Each of the two battery leads of a drone motor ends on the controller board, and this part makes that joint, for up to 60 A during three minutes. Take the board's top as z = 0 and the centre of its plated hole, 3.2 mm across, as x = 0; the board is 1.6 mm thick. The 12 AWG lead arrives along x at z = 2.5, out of a silicone grommet whose face is at x = 5.5 and whose pocket, 4.7 mm square and 3 mm deep, must grip the part. Vibration is constant, and 30,000 are needed a year.

A screwed joint could work loose at 60 A, so both ends are soldered. I use C360 brass, which cuts freely, and tin it for soldering. The part is sawn from flat bar, the pin milled and the cup drilled.

- The body is 5 x 5 x 11 mm, from x = -2.5 to 8.5. It fills the grommet's pocket with 0.3 mm of grip, and its square section stops it from turning while the lead is pulled about.
- A cup 2.7 mm across and 4 mm deep, centred at z = 2.5, takes the lead's strands in line.
- The pin is 3 mm across and 3 mm long. It passes the board and stands out 1.4 mm for the solder fillet; a 0.4 mm chamfer leads it in.

The pin is the tightest section: 60 A over 7.1 mm² is 8.5 A/mm². Pin and body together have about 0.05 milliohm, so 60 A makes only 0.2 W.

CAD program (CadQuery, mm):

```python
"""Supply terminal. It lies on the board, which its pin passes; origin at the pin's root, the solder cup toward +x."""

import cadquery as cq

LEAD_IN = 0.4
TERMINAL_W = 5
SUPPLY_TERMINAL_L = 11
PIN_D = 3
PIN_L = 3
CUP_D = 2.7
CUP_DEPTH = 4

pin = cq.Workplane("XY").circle(PIN_D / 2).extrude(-PIN_L).faces("<Z").edges().chamfer(LEAD_IN)

cup = (
    cq.Workplane("YZ", origin=(SUPPLY_TERMINAL_L - TERMINAL_W / 2, 0, TERMINAL_W / 2))
    .circle(CUP_D / 2)
    .extrude(-CUP_DEPTH)
)

terminal = (
    cq.Workplane("XY", origin=(-TERMINAL_W / 2, 0, 0))
    .box(SUPPLY_TERMINAL_L, TERMINAL_W, TERMINAL_W, centered=(False, True, False))
    .union(pin)
    .cut(cup)
)

result = terminal
```
